- Holds the angle sensor of a robot wrist joint above the brake, and passes on heat from the motor electronics.
- Datum: joint axis and this part's underside, z = 0; 0° points to the housing's branch.
- Below: three M2.5 posts at radius 23, at 60°, 180° and 300°. Studs from above screw into them.
- Code ring bearing: 23 mm body, with a 24.5 mm flange under z = 0.
- Sensor disc, 39 mm, against the underside: two M2 screws at radius 22, at 20° and 200°. Its 6 mm flat cable leaves at 85° and rises.
- Heat block on top, 8 × 22 mm, centred 15.8 mm out along 240° and 3.6 mm to the clockwise side; two M3 screws 9 mm apart across that line.
- Wires rise at 0° beyond radius 25, and at 240° beyond radius 21, 24 mm wide.
- Housing bore 65 mm. 3,000 a year.

Everything here sits on one plane, so a flat plate will serve. I laser-cut it from 3 mm 5052-H32, which conducts heat well, and ream the 23 mm bearing seat, since a laser edge is too rough to centre the code ring.

The outline is a 53 mm disc, 3.5 mm beyond the posts' centres, and it is cut back wherever wires rise:
- a flat 24 mm from the axis at 0°
- a notch 30 mm wide from radius 20 at 240°
- a notch 8 mm wide from radius 19.5 at 85°, for the flat cable

The heat block's screws come up from below, where the sensor disc covers them, so their holes are countersunk and the heads lie flush. The sensor's own M2 screws are tapped straight into the plate; 3 mm gives them enough thread for a disc of a few grams. Heat leaves through the three posts.

The part in build123d (millimetres):

```python
"""Small encoder flange."""

from types import SimpleNamespace
from build123d import *

PILOT = 0.07
RELIEF = 0.2
CLEARANCE = {2: 2.4, 2.5: 2.9, 3: 3.4, 4: 4.5, 5: 5.5, 6: 6.6}
RECESS = 2
MOUTH_PLAY = 0.4
GLAND = 1.6
BEARING_RECESS = 1
TUBE_STEP = 0.4
SPIGOT = 2
SEAL_LIP = 0.8
FLUTE_R = 3
QUARTERS = (0, 90, 180, 270)
SINK = 0.1
SLEEVE_FLANGE, SLEEVE_WALL, REAR_WALL, END_TURNS, WASHER_T, BEARING_LIP = 2, 2, 4, 4, 0.7, 1
LEAD_ANGLE = 240
WAVE_RECESS = 5
SHAFT_NOSE = 1.5
EAR_D = 7
CODE_D = 39
CODE_BEARING_D = 23
READER_SCREW_R = 22
READER_START = 20
READER_ANGLE = 85
ENCODER_T = 3
WIRE_NOTCH = 30
WIRE_NOTCH_R = 20
FLAT_CABLE_NOTCH = 8
BRIDGE_R = 15.8
BRIDGE_ASIDE = -3.6
BLOCK_M = 3
BLOCK_PITCH = 9
POST_M = 2.5
POSTS = 3
POST_START = 60
BOARD_D = 61
CAP_M = 2


def joint_size(**sizes):
    """A joint's sizes, with those that follow from them. Heights (_z) run from the seam toward the cap."""
    j = SimpleNamespace(**sizes)
    j.branch_d, j.flange_d, j.cap_circle, j.bore = j.d - 1, j.d - 6, j.d - 8, j.d - 12
    j.flange_circle, j.mouth, j.seal_groove = j.bore, j.flange_d + MOUTH_PLAY, j.flange_d - PILOT + 2 * GLAND
    j.rim_z = j.neck + j.rim
    j.bearing_z = j.flange_t - BEARING_RECESS
    j.hub_z = j.bearing_z + j.bearing_w
    j.spline_z = j.hub_z + j.cup_l
    j.plate_z = j.spline_z + j.spline_t
    j.sleeve_z = j.plate_z + j.plate_t
    j.web_z = j.sleeve_z + SLEEVE_FLANGE
    j.room_z = j.web_z + j.web_t
    j.seal_z = j.plate_z + SPIGOT + RELIEF + SEAL_LIP
    j.ball_z = j.seal_z + j.seal_w + RELIEF
    j.clip_z = j.ball_z + j.ball_w
    j.stator_z = j.clip_z + 2.3
    j.wall_z = j.stator_z + j.stack + END_TURNS + 0.5
    j.rear_z = j.wall_z + REAR_WALL
    j.wave_z = j.hub_z + j.hub_t + j.hub_m + 1.5
    j.shaft_z = j.wave_z + WAVE_RECESS - SHAFT_NOSE
    j.shaft_end_d, j.tube_end_d, j.ball_boss, j.brake_hex = j.journal - 1, j.tube_d - TUBE_STEP, j.ball_d + 4, j.journal + 3
    j.shaft_groove = j.shaft_end_d - 0.8
    j.boss_top = j.ball_w + WASHER_T + BEARING_LIP - REAR_WALL
    j.sleeve_d = j.stator_d + 2 * SLEEVE_WALL
    j.lug_circle, j.flute_root = (j.sleeve_d + j.bore) / 2, j.flange_circle / 2 - FLUTE_R
    j.housing_angles = [quarter + angle for quarter in QUARTERS for angle in j.lug_screws]
    j.sleeve_angles = [quarter + j.sleeve_start for quarter in QUARTERS[1:]]
    j.face_thread = j.arm_screw - ARM_FLANGE - RECESS + 1.2
    return j


ARM_FLANGE = 3.5
SMALL = joint_size(
    name="Small", d=77, neck=52, branch=50, rim=44.5, cap_h=11.5, cap_screw=16,
    face_circle=56, face_m=3, arm_screw=10, flange_screws=6, pocket_d=46, flange_t=5, boss_d=30, boss_h=2, tube_d=10, tube_seal_d=20,
    inner_d=33, outer_d=55, bearing_w=11, gear_bore=11,  # crossed roller bearing
    gear=14, cup_d=35, cup_l=17.5, hub_d=25, hub_t=2.5, hub_circle=18, hub_screws=6, hub_m=4, hub_screw=20, dowel_circle=20, hub_dowel=18, wave_hub=24,
    spline_d=50, spline_t=6, spline_pilot=38, spline_spigot=2, spline_circle=44, spline_screws=8, spline_screw=35, spline_seat=5, spline_spot=7,
    plate_t=5, flute_w=9, web_t=3, housing_m=2.5, housing_screw=10, lug_screws=(15, 75), lug_dowel=45, sleeve_start=45,
    stator_d=50, stator_bore=30, stack=8, journal=15, rotor_seat=17, shaft_bore=11, ball="6802", ball_d=24, ball_w=5, preload=80, seal_d=21, seal_w=3,
    brake_d=40, post_r=23, x_ring="040", motor_nm=0.25, brake_nm=0.3, rated=12, peak=36)
BASE_D = 128


def facing(angle, r, aside=0, inward=False):
    """A place at this angle and radius, moved aside; its x points away from the axis, or toward it if inward."""
    return Rot(0, 0, angle) * Pos(r, aside) * Rot(0, 0, 180 * inward)


UP = (Align.CENTER, Align.CENTER, Align.MIN)
CUT = Mode.SUBTRACT


def disc(d, z0, z1, mode=Mode.ADD):
    with Locations((0, 0, min(z0, z1))):
        Cylinder(d / 2, abs(z1 - z0), align=UP, mode=mode)


def bore(d, z0, z1):
    disc(d, z0, z1, CUT)


def ring_of(d, count, start=0):
    """Places on a bolt circle."""
    return [Rot(0, 0, start + 360 * k / count) * Pos(d / 2, 0) for k in range(count)]


def post_ring(j):
    return ring_of(2 * j.post_r, POSTS, POST_START)


READER_RING = ring_of(2 * READER_SCREW_R, 2, READER_START)
BRIDGE, BLOCK_HOLES = facing(LEAD_ANGLE, BRIDGE_R, BRIDGE_ASIDE), ring_of(BLOCK_PITCH, 2, 90)
FLIP = Rot(180, 0, 0)


def notch(angle, r, width, corner=4):
    """A U-shaped notch that begins at radius r and runs out through the rim."""
    with BuildSketch() as sketch:
        with Locations(Rot(0, 0, angle) * Pos(r + BASE_D / 4, 0)):
            RectangleRounded(BASE_D / 2, width, min(width / 2 - 0.01, corner))
    return sketch.sketch


def countersunk(m, depth, sink=SINK):
    """For an ISO 10642 screw, downward from z = 0. The cone runs on above the face, and clears a wall beside it."""
    hole, rim, above = CLEARANCE[m] / 2, 1.12 * m + sink, 1
    bore(2 * hole, 0, -depth)
    with Locations((0, 0, hole - rim)):
        Cone(hole, rim + above, rim + above - hole, align=UP, mode=CUT)


j = SMALL

with BuildPart() as part:
    with BuildSketch():
        Circle(j.post_r + EAR_D / 2)
        Circle(CODE_BEARING_D / 2, mode=CUT)
        with Locations((READER_SCREW_R + 2, 0)):
            Rectangle(BOARD_D, BOARD_D, align=(Align.MIN, Align.CENTER), mode=CUT)
        with Locations(post_ring(j)):
            Circle(CLEARANCE[POST_M] / 2, mode=CUT)
        with Locations(READER_RING):
            Circle(CAP_M / 2, mode=CUT)
    extrude(amount=ENCODER_T)
    extrude(notch(LEAD_ANGLE, WIRE_NOTCH_R, WIRE_NOTCH), ENCODER_T, mode=CUT)
    extrude(notch(READER_ANGLE, CODE_D / 2, FLAT_CABLE_NOTCH), ENCODER_T, mode=CUT)
    with Locations([BRIDGE * place * FLIP for place in BLOCK_HOLES]):
        countersunk(BLOCK_M, ENCODER_T)

result = part.part
```
